Design one leaf of the link between a door closer's cam slide and its piston. Two identical leaves lie back to back, so the yearly need is 100,000. Origin: the spindle's axis, door shut; the piston lies toward −y; mm.

- Slide end: two 3 mm hardened dowels at (±9.5, −34) join both leaves to plates 10.2 apart, inner faces. The leaves slide in between the plates endways. A 10 mm roller turns at (0, −34), and the cam sweeps as far as y −30.4.
- Piston end: an 8 mm pin at y −174.5, in a round socket 16.5 across with its floor at −182.5.
- A spring, 30 outside and 18 inside, surrounds the link. Its fixed seat is at y −51, around a window 33 wide and 15 high through which the link passes. Before the dowels are in, the spring must be able to bear on the link.
- Everything enters through a 30.8 mm bore.

Load per leaf: 1.45 kN pull, 1.75 kN push. Runs in oil.

The outline of a flat link with a fork is a blanking job, so each leaf is 5 mm S355 strip. The three holes are drilled and reamed afterwards: the dowel holes are narrower than the strip is thick, and the eye has only 1.95 mm on each side. The pair is 10 mm thick and enters the 10.2 mm gap, and the prong tips are bevelled to find it. Ordinary hot-rolled strip can be 0.2 mm over, and two such leaves would not enter, so the strip must be re-rolled or ground to 5.05 mm at most.

The shank is 12 mm wide. The pair measures 15.6 mm across its corners, which clears the spring's 18 mm and the socket's 16.5 mm. At the 8.1 mm eye, 1,450 N acts on 3.9 × 5 mm, or 74 MPa.

The fork is 28.5 mm wide, 30.2 mm across the pair's corners, and passes the 30.8 mm bore. Its 11 mm gap clears the roller by 0.5 mm a side. Its shoulders, at y −48.5, catch the spring during assembly and stand 2.5 mm off the fixed seat afterwards.

The prongs end at y −30.9, behind the cam's sweep, which leaves only 1.6 mm ahead of the dowels. The dowel holes are 2.98 mm, so the dowels grip here.

CAD program (FreeCAD, mm):

```python
"""Rod."""

from math import radians, tan
import FreeCAD as App
import Part
from FreeCAD import Vector

SPINDLE_Y = 82
LEAD_ANGLE = 30
ROLLERS, ROD_PINS = [(14, 14.3), (-14, 14.3), (0, -34)], [(9.5, -34), (-9.5, -34)]  # the cam's rollers, the last of them in the fork, and the dowels
DOWEL_SEAT = 2.98
ROD_T, ROD_W, FORK_W, FORK_GAP, FORK_Y0, FORK_Y1, PRONG_BEVEL = 5, 12, 28.5, 11, -30.9, -48.5, 0.5
PISTON_Y = -112
WRIST_AT = 19.5
ROD_EYE = 8.1


def both_sides(half):
    return half + [(-x, y, r) for x, y, r in reversed(half) if x]


def rounded(corners, thickness):
    """A polygonal plate with a radius at each corner."""
    points = [Vector(x, y, 0) for x, y, _ in corners]
    plate = Part.Face(Part.makePolygon(points + points[:1])).extrude(Vector(0, 0, thickness))
    for x, y, r in corners:
        if r:
            middle = Vector(x, y, thickness / 2)
            edge = min(plate.Edges, key=lambda e: e.CenterOfMass.distanceToPoint(middle))
            plate = plate.makeFillet(r, [edge])
    return plate


WRIST_Y = PISTON_Y + WRIST_AT - SPINDLE_Y
ROD = [(FORK_GAP / 2, ROLLERS[2][1] - FORK_GAP / 2, 5), (FORK_GAP / 2, FORK_Y0, 3.5), (FORK_W / 2, FORK_Y0, 3.5),
       (FORK_W / 2, FORK_Y1, 2.5), (ROD_W / 2, FORK_Y1, 2.5), (ROD_W / 2, WRIST_Y - 7, 5.5)]

holes = [Part.makeCylinder(DOWEL_SEAT / 2, ROD_T, Vector(x, y, 0)) for x, y in ROD_PINS]
holes.append(Part.makeCylinder(ROD_EYE / 2, ROD_T, Vector(0, WRIST_Y, 0)))

# the lead-in bevel across the tips of the prongs
bevel_run = PRONG_BEVEL / tan(radians(LEAD_ANGLE))
bevel = Part.Face(Part.makePolygon([
    Vector(-FORK_W, FORK_Y0 - bevel_run, ROD_T),
    Vector(-FORK_W, FORK_Y0 + bevel_run, ROD_T - 2 * PRONG_BEVEL),
    Vector(-FORK_W, FORK_Y0 + bevel_run, ROD_T),
    Vector(-FORK_W, FORK_Y0 - bevel_run, ROD_T),
])).extrude(Vector(2 * FORK_W, 0, 0))

result = rounded(both_sides(ROD), ROD_T).cut(holes).cut(bevel)
Part.show(result)
```
